- Hidden in each fixed arm of a service robot, it carries the tray's load from forearm to shoulder.
- Coordinates: y rearward from the shoulder, z above the floor, in mm.
- Shoulder flange at (0, 1085): 34 mm pilot, four M5 threads on a 48 mm circle at 45 degrees, and a 4 mm dowel at y +24.
- Tray boss at (−203, 937), held by an M8 screw. Tray pins of 4 mm at (−168, 979) and (−182, 963).
- M3 screws of the arm shell pass at (−81, 980), (−81, 923), (−165, 937), (−241, 937), (0, 1044).
- Room: 4 mm inside the outline (y, z, radius) (−268, 906, 10), (−12, 912, 30), (64, 1055, 60), (52, 1131, 45), (−46, 1131, 30), (−106, 989, 30), (−243, 995, 22).
- Load: 25 N down at the boss, and about 6 N m at the shoulder with the arm's weight.
- Twenty a year, left and right.

Everything the plate joins lies in one plane, so a flat laser-cut part does the job, with three of its holes reamed. All its holes run straight through, and the same piece serves either arm.

It is 4.76 mm aluminium sheet. Strength does not set that thickness. At the forearm's window the section is about 72 mm high with 42 mm cut out, and the tray bends it to under 1 MPa. The thickness is there for stiffness against sideways knocks, which rises with its cube.

The pilot hole has 0.2 mm of play, and the M5 holes are 5.5 mm. The dowel hole is close, at 4.03 mm, because the dowel fixes the arm's angle. A laser holds only about 0.1 mm, so this hole and the two for the tray pins are cut at 3.5 mm, then drilled and reamed to size. If the dowel took all 6 N m it would carry 6 / 0.024 = 250 N, or 13 MPa on the hole's edge.

The outline stays 0.4 mm clear of the shell. Three round windows, 42 to 44 mm across, save about 55 g.

The part in build123d (millimetres):

```python
"""Arm plate, laid flat: x here is the brief's y, y is its height z above the floor, and the thickness runs along z."""

import functools
from build123d import *

WALL = 4
PART_Y = 0
ARM_OUTLINE = [(-268, 906, 10), (-12, 912, 30), (64, 1055, 60), (52, 1131, 45), (-46, 1131, 30), (-106, 989, 30), (-243, 995, 22)]
ARM_SCREWS = [(-81, 980), (-81, 923), (-165, 937), (-241, 937), (0, 1044)]
ARM_WINDOWS = [(-124, 949, 42), (-44, 955, 44), (-28, 1012, 44)]  # in its plate
TRAY_AT = (-203, 937)
TRAY_PINS = [(-168, 979), (-182, 963)]
BOSS_THREAD = 8
FLANGE_PCD = 48
FLANGE_PILOT = 34
PLATE = 4.76
FLOOR_Z = 28
TIER = 142
POST_LENGTH = 739
FLOOR_TOP = FLOOR_Z + PLATE
MIDDLE_Z = FLOOR_TOP + TIER
MIDDLE_TOP = MIDDLE_Z + PLATE
UPPER_Z = MIDDLE_TOP + TIER
UPPER_TOP = UPPER_Z + PLATE
SHOULDER_DECK_Z = UPPER_TOP + POST_LENGTH
SHOULDER_DECK_TOP = SHOULDER_DECK_Z + PLATE
CROSSBAR = (20, 30)
SHOULDER_Z = SHOULDER_DECK_TOP + CROSSBAR[1] / 2
CLEAR = {3: 3.4, 4: 4.5, 5: 5.5, 6: 6.6, 8: 9, 10: 11}  # ISO 273 clearance holes
DOWEL_FREE = 4.03


def rounded(corners):
    """A face with corners (u, v, radius)."""
    with BuildSketch() as outline:
        Polygon(*[c[:2] for c in corners], align=None)
        for u, v, radius in corners:
            if radius:
                fillet(outline.vertices().sort_by_distance((u, v, 0))[0], radius)
    return outline.sketch


def pair(x, y):
    return [(x, y), (-x, y)]


def four(x, y, middle=0):
    return [*pair(x, middle + y), *pair(-x, middle - y)]


def circle_of(diameter, centre=(0, 0)):
    """Four places on that circle, at 45 degrees."""
    return [(centre[0] + x, centre[1] + y) for x, y in four(diameter / 8 ** 0.5, diameter / 8 ** 0.5)]


def holes(spots, diameter):
    """Cuts round holes in the open sketch."""
    with Locations(*spots):
        Circle(diameter / 2, mode=Mode.SUBTRACT)


@functools.cache
def arm_outline(inset=0.0):
    with BuildSketch() as outline:
        add(rounded(ARM_OUTLINE))
        if inset:
            offset(amount=-inset)
    return outline.sketch


with BuildPart() as plate:
    with BuildSketch():
        add(arm_outline(WALL + 0.4))
        holes([(PART_Y, SHOULDER_Z)], FLANGE_PILOT + 0.2)
        holes(circle_of(FLANGE_PCD, (PART_Y, SHOULDER_Z)), CLEAR[5])
        holes([(PART_Y + FLANGE_PCD / 2, SHOULDER_Z)], DOWEL_FREE)
        holes(ARM_SCREWS, CLEAR[3])
        holes(TRAY_PINS, 4)
        holes([TRAY_AT], CLEAR[BOSS_THREAD])
        for y, z, diameter in ARM_WINDOWS:
            holes([(y, z)], diameter)
    extrude(amount=PLATE)

result = plate.part
```
